A classroom robot of 175 g, loaded, rolls on two wheels and needs grip on tables and mats. This part goes over a rigid hub by hand and must not creep or come off at the motor's 45 mN m stall torque. From the hub's inner edge outward, the rim is 25 mm in diameter and 9.2 mm wide, with a closed outer face that has a 1.8 mm vent in its middle. Six lugs, 40° wide and 0.8 mm high, start 2.5 mm from the inner edge with a square shoulder, stay level for 0.8 mm and slope down outward at 30°. The axle should ride 15.5 to 16 mm above the floor. The wheel turns in a 31 mm long recess in a plate whose top lies 5.2 mm below the axle. Behind the left wheel a slide switch stands on the plate and rises to 0.6 mm above the axle; its near side is 16.25 mm behind the axle, and it reaches 0.8 mm outward past the hub's inner edge. Yearly quantity: 4,000.

Natural rubber grips well and stretches enough to pass the lugs, so the tyre is a compression-moulded cup. Its bore is 24.2 mm, 3% under the rim. Going over the lugs it opens to 26.6 mm, or 10%, which a hand can manage.

Six pockets match the lugs. The lip in front of them hooks behind the square shoulders, and the pockets' ends carry the torque, so the tyre does not rely on friction.

The tread is 31 mm across as moulded and 10.5 mm wide. Stretched on the hub it grows by about 0.6 mm, which puts the axle at 15.8 mm. At the plate's height the wheel is then 29.8 mm long, 0.6 mm clear at each end of the recess. The tightest place is the switch: at the axle's height the tread reaches 15.8 mm back and clears it by 0.45 mm.

The closed face keeps the cup from sliding inward, and a 3 mm hole leaves the hub's vent open. The face is raised 1.8 mm and has a shallow dish with six ribs.

The model, in CadQuery:

```python
"""Tyre. A rubber cup with a ribbed face; z runs outward from its open side."""

import math
import cadquery as cq

WHEEL_D, TREAD_W, TREAD_R = 31, 10.5, 0.5
CAP_D, CAP_H, CAP_R = 26, 1.8, 0.7  # raised outer face of the tyre
DISH_D, DISH_DEPTH, CAP_BOSS_D, CAP_HOLE_D = 22.6, 0.6, 6.4, 3
SPOKES, SPOKE_W = 6, 1
HUB_D = 25
HUB_W = 9.2
TYRE_STRETCH = 0.8  # on the diameter; the tread is drawn as moulded, and grows 0.6 on the hub
BEAD_Z, BEAD_H, BEAD_LAND, BEAD_RAMP = 2.5, 0.8, 0.8, 30  # the hub's bead hooks behind the tyre's lip
BEADS, BEAD_ARC = 6, 40  # it is broken into lugs, which drive the tyre
LEAD_IN = 0.3


def tan(degrees):
    return math.tan(math.radians(degrees))


def bead(radius):
    """Lugs round a rim of that radius, one of them on +y: square toward the open side, with a ramp for the tyre to ride over."""
    root, crest = radius - 0.3, radius + BEAD_H
    lug = (
        cq.Workplane("XZ")
        .polyline([(root, BEAD_Z), (crest, BEAD_Z), (crest, BEAD_Z + BEAD_LAND), (root, BEAD_Z + BEAD_LAND + (crest - root) / tan(BEAD_RAMP))])
        .close()
        .revolve(BEAD_ARC, (0, 0, 0), (0, 1, 0))
        .rotate((0, 0, 0), (0, 0, 1), 90 - BEAD_ARC / 2)
    )
    lugs = lug
    for k in range(1, BEADS):
        lugs = lugs.union(lug.rotate((0, 0, 0), (0, 0, 1), k * 360 / BEADS))
    return lugs


face = TREAD_W + CAP_H
bore = (HUB_D - TYRE_STRETCH) / 2
pockets = bead(bore)

tyre = (
    cq.Workplane("XZ")
    .polyline([(bore + LEAD_IN, 0), (WHEEL_D / 2, 0), (WHEEL_D / 2, TREAD_W), (CAP_D / 2, TREAD_W), (CAP_D / 2, face), (CAP_HOLE_D / 2, face),
               (CAP_HOLE_D / 2, HUB_W), (bore - LEAD_IN, HUB_W), (bore, HUB_W - LEAD_IN), (bore, LEAD_IN)])
    .close()
    .revolve(360, (0, 0, 0), (0, 1, 0))
)
tyre = tyre.edges(cq.selectors.RadiusNthSelector(-1)).fillet(TREAD_R)
tyre = tyre.faces(">Z").edges(cq.selectors.RadiusNthSelector(-1)).fillet(CAP_R)

dish = (
    cq.Sketch()
    .circle(DISH_D / 2)
    .circle(CAP_BOSS_D / 2, mode="s")
    .parray(DISH_D / 4, 0, 360, SPOKES)
    .rect(DISH_D / 2 + 1, SPOKE_W, mode="s")
    .reset()
)
recess = cq.Workplane("XY", origin=(0, 0, face)).placeSketch(dish).extrude(-DISH_DEPTH)

result = tyre.cut(pockets).cut(recess)
```
